A moving carriage in a positioning stage must press on a hardened round pin, so that the drive has no play. This part passes the spring's force to the pin.

Distances run back from the pin's surface, along the push.

- The pin is 3.8 mm thick, crosses the push at right angles and slides 0.12 mm sideways in use
- Carriage bore 4.4 mm, ending in a spring seat at 7.8 mm; a 2.7 mm hole goes on to the outer face at 9.1 mm
- Coil spring 4.2 mm outside, 2.8 mm inside; it must be 6 mm long in place, giving 23 N
- Must give way by 0.1 mm in an overload
- Without the pin, it may come forward 0.4 mm at most
- Room behind the outer face: 2 mm
- 600 a year; no adjustment

Nothing is adjusted, so lengths do the work. From pin to spring seat is 7.8 mm and the spring needs 6, which makes the head 1.8 mm thick.

The head is 4.25 mm across, guided in the 4.4 mm bore. A 2.5 mm stem runs through the spring and out of the rear hole, which keeps both straight. An E-clip sits in a 1.9 mm groove starting 9.4 mm from the front. The carriage's face is at 9.1 mm, so the clip stops the pad after 0.3 mm, plus 0.05 mm of play in the groove, when the pin is absent. The stem ends at 10.75 mm, inside the room behind.

The pin rubs along a line on the front, so the pad is turned from O1 drill rod, hardened, and its face ground flat. A 0.3 mm chamfer on the head helps the pin past its edge at assembly.

The part in CadQuery (millimetres):

```python
"""Preload pad. A hardened plunger."""

import cadquery as cq

EDGE = 0.3
TAIL_D = 3.8
PAD_CLIP = (1.9, 4.5, 0.5)
CLIP_PLAY = 0.05
CARRIAGE_L = 22
PAD_D, PAD_T, STEM_D, STEM_END = 4.25, 1.8, 2.5, 0.8
PAD_LIFT = 0.3  # without the pin it comes out this far, until its clip meets the carriage
PAD_GROOVE = (CARRIAGE_L - TAIL_D) / 2 + PAD_LIFT

head, stem, neck, land = PAD_D / 2, STEM_D / 2, PAD_CLIP[0] / 2, PAD_GROOVE + PAD_CLIP[2] + CLIP_PLAY
pad = (
    cq.Workplane("XZ")
    .polyline([
        (0, 0), (head - EDGE, 0), (head, EDGE), (head, PAD_T), (stem, PAD_T), (stem, PAD_GROOVE), (neck, PAD_GROOVE), (neck, land), (stem, land),
        (stem, land + STEM_END - EDGE), (stem - EDGE, land + STEM_END), (0, land + STEM_END)])
    .close()
    .revolve(360, (0, 0, 0), (0, 1, 0))
)

result = pad
```
